- Carries a 0.34 kg zoom camera level on the front deck of a rover.
- Datum: the camera's front face, on its centreline; distances run back from there.
- Camera: base 80 long and 54 wide, with two M4 threads 69 mm back, 12 mm either side.
- Deck: flat, 3 mm thick, with 4.5 mm holes in line with those threads; the screws come up from below.
- In the way: the button head of an M8 screw, 14 mm across and 4.4 mm high, stands on the deck 39 mm back, on the centreline. It holds the deck and must stay tight.
- The camera must not nod when the rover drives over rough ground.
- Dry, dusty weather.
- One a year.

That M8 head sits right under the camera, so the camera has to be lifted clear of it. A flat 6 mm plate does so with 1.6 mm to spare, and a 16 mm hole in it goes round the head.

Both camera screws are near the back. Two spacers there would leave the camera's weight hanging forward of them. The plate therefore runs from 14 to 76 mm back and is 38 mm wide, which supports the base on both sides of its middle. It stays within the camera's outline.

I cut it by laser from 5052 plate, with 4 mm corners. The 4.5 mm screw holes are narrower than the plate is thick, so they are drilled instead. The screws pass through deck and plate into the camera and clamp all three, so the plate needs no threads of its own.

CAD program (CadQuery, mm):

```python
"""Camera foot."""

import cadquery as cq

FRONT_X, REAR_X = -217, 213
POST_OUT = 3
ZOOM_L = 80
ZOOM_FOOT = 6
ZOOM_X = (-259, 168)
ZOOM_SCREWS = [(69, -12), (69, 12)]

POSTS = [(FRONT_X - POST_OUT, 0), (REAR_X + POST_OUT, 0)]

foot = (
    cq.Workplane("XY")
    .moveTo((14 + ZOOM_L - 4) / 2, 0)
    .rect(ZOOM_L - 4 - 14, 2 * 19)
    .extrude(-ZOOM_FOOT)
    .edges("|Z")
    .fillet(4)
    .faces(">Z")
    .workplane(origin=(0, 0, 0))
    .pushPoints(ZOOM_SCREWS)
    .hole(4.5)
    .faces(">Z")
    .workplane(origin=(0, 0, 0))
    .pushPoints([(POSTS[0][0] - ZOOM_X[0], 0)])
    .hole(16)
)

result = foot
```
